A small servo for a petrol model car is closed from below by this lid, which must keep splashes out and hold the circuit board in place. Heights z are from the servo's floor, x from mid-length.
- Case: joint face at z 3, outline 66 x 30 mm; opening 62 x 26 with corners cut by 7.7. A 1 mm cord seal lies round the opening in a groove 0.72 deep.
- Four 2.5 mm screws at 59.2 x 23.2, heads 4.4 across and 1.1 high, which must not stand out below.
- Motor at x 12, 24.4 across, underside z 4.3; its 6.4 mm boss reaches z 2.8, and two tags at y = 8.5 either side reach z 2.2.
- Foam pad, 11 mm square, at x -15, underside z 6.5, to be squeezed by 1 mm.
- Lead grommet at the -x end, 9.2 wide.
- 20,000 a year.

With screws only at the corners, the seal pushes the long sides of the lid outward, so stiffness decides the shape. PA6-GF30 is stiff for a moulded plastic and stands petrol.

A spigot 1.2 to 1.3 mm thick rises 5.2 mm into the case, with 0.15 mm of play. It backs the seal and acts as a beam along each side. Under the motor it has to drop to z 3.9, 0.4 mm clear of the can. There a second strip widens it, and two ribs at y = 5 either side help. They pass between the motor's boss and its tags.

The floor is 1.6 mm thick inside the spigot. A round ring stands up to z 7.5 and squeezes the foam by the 1 mm asked for. The spigot is open for 9.8 mm at the grommet.

The screw heads lie in open corner pockets 1.2 mm deep, so the 1.1 mm heads stay inside the floor. A 1.9 mm bevel runs round the lower edge.

The model, in CadQuery:

```python
"""Bottom lid."""

from math import sqrt
import cadquery as cq

CASE_L, CASE_W, CORNER_R, DRAFT = 66, 30, 2, 0.5
LID_Z = 3
EDGE_R = 0.4
LID_BEVEL = 1.9
ROOM_L = 62
ROOM_W = 26
ROOM_CUT = 7.7
ROOM_R = 2
SPIGOT_W, SPIGOT_PLAY, SPIGOT_Z, LID_FLOOR = 1.4, 0.15, 8.2, 1.6
SADDLE_L, SADDLE_Y, SADDLE_GAP, LID_RIB_Y = 11, 10.4, 0.4, 5  # where the lid passes under the motor
SCREW_PITCH = (59.2, 23.2)
SCREW_HEAD_D = 4.4
SCREW_SEAT_Z = 1.2
SCREW_HOLE = 2.8
MESH_1 = (0.4, 11, 61, 0.1)
MESH_4 = (0.7, 13, 33, 0.06)
OUTPUT_X = -18.5
CENTRE_X = OUTPUT_X + MESH_4[0] * (MESH_4[1] + MESH_4[2]) / 2
MOTOR_X = CENTRE_X + MESH_1[0] * (MESH_1[1] + MESH_1[2]) / 2
MOTOR_L = 29
MOTOR_Z = 33.3
BOARD_Z = 9.5
FOAM_X = -15
FOAM_SIDE = 11
FOAM_T = 3
FOAM_SQUEEZE = 1
FOAM_RING_W = 1.2
NOTCH_W = 7
FLANGE_LAP = 1.1


def rising(z):
    """A workplane at height z, for what is extruded upward."""
    return cq.Workplane("XY", origin=(0, 0, z))


def hanging(z):
    """A workplane at height z, for what is extruded downward; its y runs the other way."""
    return cq.Workplane(cq.Plane(origin=(0, 0, z), xDir=(1, 0, 0), normal=(0, 0, -1)))


def room(grown=0.0):
    """The outline of the room inside the case, grown all round."""
    x, y, cut = ROOM_L / 2 + grown, ROOM_W / 2 + grown, ROOM_CUT + grown * (2 - sqrt(2))
    points = [
        (x - cut, -y),
        (x, cut - y),
        (x, y - cut),
        (x - cut, y),
        (cut - x, y),
        (-x, y - cut),
        (-x, cut - y),
        (cut - x, -y),
    ]
    return cq.Sketch().polygon(points + points[:1]).vertices().fillet(ROOM_R + grown)


lid = (
    hanging(LID_Z)
    .placeSketch(cq.Sketch().rect(CASE_L, CASE_W).vertices().fillet(CORNER_R))
    .extrude(LID_Z, taper=DRAFT)
    .faces("<Z")
    .edges()
    .chamfer(LID_BEVEL)
)

# A tall spigot carries the seam ring and keeps the lid straight against it; it is open at the grommet
lid = lid.union(rising(LID_Z).placeSketch(room(-SPIGOT_PLAY)).extrude(SPIGOT_Z - LID_Z, taper=1))
lid = lid.cut(hanging(SPIGOT_Z).placeSketch(room(-SPIGOT_W)).extrude(SPIGOT_Z - LID_FLOOR, taper=1))
lid = lid.faces(cq.selectors.NearestToPointSelector((0, 0, LID_FLOOR))).edges().fillet(EDGE_R)
lid = lid.cut(
    hanging(SPIGOT_Z)
    .center(-ROOM_L / 2, 0)
    .rect(4 * SPIGOT_W, NOTCH_W + 2 * FLANGE_LAP + 0.6)
    .extrude(SPIGOT_Z - LID_Z, taper=1)
)

# Under the motor the spigot is low, so it is widened there, and two ribs help it
saddle_z = MOTOR_Z - MOTOR_L - SADDLE_GAP
lid = lid.cut(
    hanging(SPIGOT_Z)
    .center(MOTOR_X, 0)
    .rect(SADDLE_L, CASE_L)
    .extrude(SPIGOT_Z - saddle_z, taper=3)
)
widening_y = SADDLE_Y + SPIGOT_W / 2
lid = lid.union(
    rising(LID_FLOOR)
    .pushPoints([(MOTOR_X, -widening_y), (MOTOR_X, widening_y)])
    .rect(2 * SADDLE_L, SPIGOT_W)
    .pushPoints([(MOTOR_X, -LID_RIB_Y), (MOTOR_X, LID_RIB_Y)])
    .rect(ROOM_L - 2 * MOTOR_X - SPIGOT_W, SPIGOT_W)
    .extrude(saddle_z - LID_FLOOR, taper=1)
)

# Ring that presses the foam pad against the board
lid = lid.union(
    rising(LID_FLOOR)
    .center(FOAM_X, 0)
    .circle(FOAM_SIDE / 2 - 0.5)
    .extrude(BOARD_Z - FOAM_T + FOAM_SQUEEZE - LID_FLOOR, taper=1)
)
lid = lid.cut(
    hanging(BOARD_Z)
    .center(FOAM_X, 0)
    .circle(FOAM_SIDE / 2 - 0.5 - FOAM_RING_W)
    .extrude(BOARD_Z - LID_FLOOR, taper=1)
)

# Open corner pockets for the screw heads
pockets = (
    cq.Sketch()
    .rarray(SCREW_PITCH[0] + SCREW_HEAD_D, SCREW_PITCH[1] + SCREW_HEAD_D, 2, 2)
    .rect(2 * SCREW_HEAD_D + 0.6, 2 * SCREW_HEAD_D + 0.6)
    .reset()
    .vertices()
    .fillet(SCREW_HEAD_D / 2 + 0.3)
)
lid = lid.cut(rising(0).placeSketch(pockets).extrude(SCREW_SEAT_Z))
lid = lid.cut(rising(0).rarray(*SCREW_PITCH, 2, 2).circle(SCREW_HOLE / 2).extrude(LID_Z))

result = lid
```
